The right wall of a tracked slope mower's body joins track, drive, deck lift, hood and rear electrical box, outdoors, 500 a year. With x rearward from a fixed cross plane and z up from the ground, a 112 mm motor can with a 116 mm brake cap on its inner end passes through at (177, 337), its gear case takes four M8 bolts on 140 × 44 mm about (177, 266), 10 mm lift pivots cross at (-303, 304) and (-10, 304), M6 hood bolts sit at (-411, 306), (-411, 390), (-362, 443), (-211, 505) and (-60, 530), the box meets the inner face from x 305 and z 316 to 545, its air leaves through a filter on an 82.5 mm square at (371, 432), and the track beam meets the outer face from x -228 to 208, its top at z 134. Two 6 mm gussets at x -212 and 70 brace the outer face from the beam up to z 316. Inside, a 40 mm angle rail is welded along the wall from x -360 to 90, its top at z 320, and 40 mm square cross members meet the wall at (-380, 300) and (305, 296). The drive reacts 135 N m, a 45 degree bank adds 1,180 N sideways, and a lift cable needs a sheltered way forward from the box along the top.

Nearly everything here is a hole position in one plane, so I laser cut the wall from 4 mm S235 and fold only its top. At 500 a year this needs no tool.

The motor opening is 118 mm, 3 mm clear all round the can and 1 mm round the brake cap, which goes in through it. Peak torque puts 135 N m / (4 × 0.073 m) = 460 N on each gear case bolt, which 9 mm holes in 4 mm plate carry easily.

Between hood and box the top turns inward 28 mm and down 20 mm. This channel stiffens the free edge and shelters the lift cable.

The lower edge hangs 12 mm below the beam's top, which leaves plate on both sides of the weld. Air leaves through 14 radial slots, 4.5 mm wide, inside the filter's screw square. Windows take out metal between the fixings. The frame is powder coated after welding.

CAD program (CadQuery, mm):

```python
"""Right side plate."""

import math
import cadquery as cq

SIDES = (-1, 1)  # left, right
PLATE = 4
CLEAR = {3: 3.4, 4: 4.5, 5: 5.5, 6: 6.6, 8: 9, 10: 11, 12: 13}  # clearance holes
NOSE_X = -423
CHIN_Z = 266
TOP_Z = 545
HOOD_R = 720
HOOD_CX = -20
HOOD_REAR_X = -36
HOOD_CZ = TOP_Z - HOOD_R
WINDOW_R = 691
HOOD_BOLT_R = 706
FLANGE_FROM, FLANGE_W, FLANGE_LIP = -32, 28, 20
RAIL_TOP = 320
TIE_DOWN, HANGING_HOLE = (-349, 289, 16), (25, 531, 6)
BOX_X = 305
BOX_BOTTOM = 316
REAR_X = 422
RAKE = 3.75
FAN_AT = (371, 432)
FAN_PITCH = 82.5
CORD_IN = 5
CORD_OUT = 8
LUG_H = 15
IDLER_R = 70
GROUND = CORD_IN + CORD_OUT + LUG_H
IDLER_Z = GROUND + IDLER_R
BEAM_H = 72
BEAM_TOP = IDLER_Z + BEAM_H / 2
SPROCKET_X = 177
SPROCKET_Z = 266
MOTOR_RISE = 71
MOTOR_HOLE = 118
MOTOR_BOLTS = (140, 44)
PIVOT_X, PIVOT_Z, PIVOT_D = (-303, -10), 304, 10


def outline(*corners):
    """A sketch through corners (x, y) or (x, y, radius); ("arc", x, y) is a point on an arc between its neighbours."""
    edges = []
    for k, corner in enumerate(corners):
        ahead = corners[(k + 1) % len(corners)]
        if corner[0] == "arc":
            before = corners[k - 1]
            edges.append(cq.Edge.makeThreePointArc(cq.Vector(*before[:2]), cq.Vector(*corner[1:]), cq.Vector(*ahead[:2])))
        elif ahead[0] != "arc":
            edges.append(cq.Edge.makeLine(cq.Vector(*corner[:2]), cq.Vector(*ahead[:2])))
    face = cq.Face.makeFromWires(cq.Wire.assembleEdges(edges))
    rounded = [c for c in corners if c[0] != "arc" and len(c) > 2]
    for radius in sorted({c[2] for c in rounded}):
        points = [c[:2] for c in rounded if c[2] == radius]
        face = face.fillet2D(radius, [v for v in face.Vertices() if any(math.dist(p, v.toTuple()[:2]) < 1e-4 for p in points)])
    return cq.Sketch().face(face.outerWire())


def grid(centre, across, along):
    return [(centre[0] + i * across / 2, centre[1] + j * along / 2) for i in SIDES for j in SIDES]


def arch(x, radius=HOOD_R):
    """The point at x on an arc about the hood's centre."""
    return x, HOOD_CZ + math.sqrt(radius**2 - (x - HOOD_CX) ** 2)


def raked(z):
    """The point at height z on the raked back of the box."""
    return REAR_X + (TOP_Z - z) * math.tan(math.radians(RAKE)), z


HOOD_BOLTS = [(NOSE_X + 12, 306), (NOSE_X + 12, 390), *(arch(x, HOOD_BOLT_R) for x in (-362, -211, -60))]

fold = TOP_Z - 2 * PLATE
profile = outline(
    (NOSE_X, CHIN_Z, 24), (*arch(NOSE_X), 6), ("arc", *arch(-220)), arch(HOOD_REAR_X), (HOOD_REAR_X + 1, fold - 4), (-27, 517), (-27, 512, 2),
    (-57, 510, 8), (-57, 433, 3), ("arc", 15, 417), (82, 379, 6), (111, 417, 8), (62, 524, 6), (-27, 524, 2), (FLANGE_FROM, fold - 3), (FLANGE_FROM, fold),
    (BOX_X - 3, fold), (BOX_X - 3, fold - 3), (BOX_X, fold - 3), (BOX_X, TOP_Z), (REAR_X, TOP_Z, 3), (*raked(BOX_BOTTOM), 3), (380, BOX_BOTTOM, 60),
    (335, 250, 60), (222, BEAM_TOP - 12, 12), (-232, BEAM_TOP - 12, 6), (-232, CHIN_Z, 44),
)
actuator_window = outline(
    (-392, 362, 4), (*arch(-392, WINDOW_R), 6), ("arc", *arch(-270, WINDOW_R)), (*arch(-138, WINDOW_R), 5), ("arc", -126, 484), (-102, 473, 3),
    (-102, RAIL_TOP, 6), (-357, RAIL_TOP, 12), (-372, 353, 15),
)
middle_window = outline((-59, RAIL_TOP, 3), (44, RAIL_TOP, 4), (57, 340, 3), ("arc", 2, 374), (-59, 390, 10))
upper_window = outline((146, 513, 22), (147, 472, 14), (294, 390, 12), (288, 513, 8))

windows = cq.Workplane("XZ").placeSketch(actuator_window, middle_window, upper_window).extrude(PLATE)

plate = (
    cq.Workplane("XZ")
    .placeSketch(profile)
    .extrude(PLATE)
    .cut(windows)
    .pushPoints(HOOD_BOLTS)
    .circle(CLEAR[6] / 2)
    .pushPoints([TIE_DOWN[:2]])
    .circle(TIE_DOWN[2] / 2)
    .pushPoints([HANGING_HOLE[:2]])
    .circle(HANGING_HOLE[2] / 2)
    .pushPoints([(x, PIVOT_Z) for x in PIVOT_X])
    .circle(PIVOT_D / 2 + 0.25)
    .pushPoints([(SPROCKET_X, SPROCKET_Z + MOTOR_RISE)])
    .circle(MOTOR_HOLE / 2)
    .pushPoints(grid((SPROCKET_X, SPROCKET_Z), *MOTOR_BOLTS))
    .circle(CLEAR[8] / 2)
    .pushPoints(grid(FAN_AT, FAN_PITCH, FAN_PITCH))
    .circle(CLEAR[4] / 2)
    .cutBlind(PLATE)
    .center(*FAN_AT)
    .polarArray(29, 0, 360, 14)
    .slot2D(24, 4.5)  # air outlet
    .cutBlind(PLATE)
)

flange = (
    cq.Workplane("YZ", origin=(FLANGE_FROM, 0, 0))
    .placeSketch(
        outline(
            (0, fold - 2), (0, TOP_Z, 2 * PLATE), (-FLANGE_W, TOP_Z, 2 * PLATE), (-FLANGE_W, TOP_Z - FLANGE_LIP),
            (PLATE - FLANGE_W, TOP_Z - FLANGE_LIP), (PLATE - FLANGE_W, TOP_Z - PLATE, PLATE), (-PLATE, TOP_Z - PLATE, PLATE), (-PLATE, fold - 2),
        )
    )
    .extrude(BOX_X - 3 - FLANGE_FROM)
)

result = plate.union(flange)
```
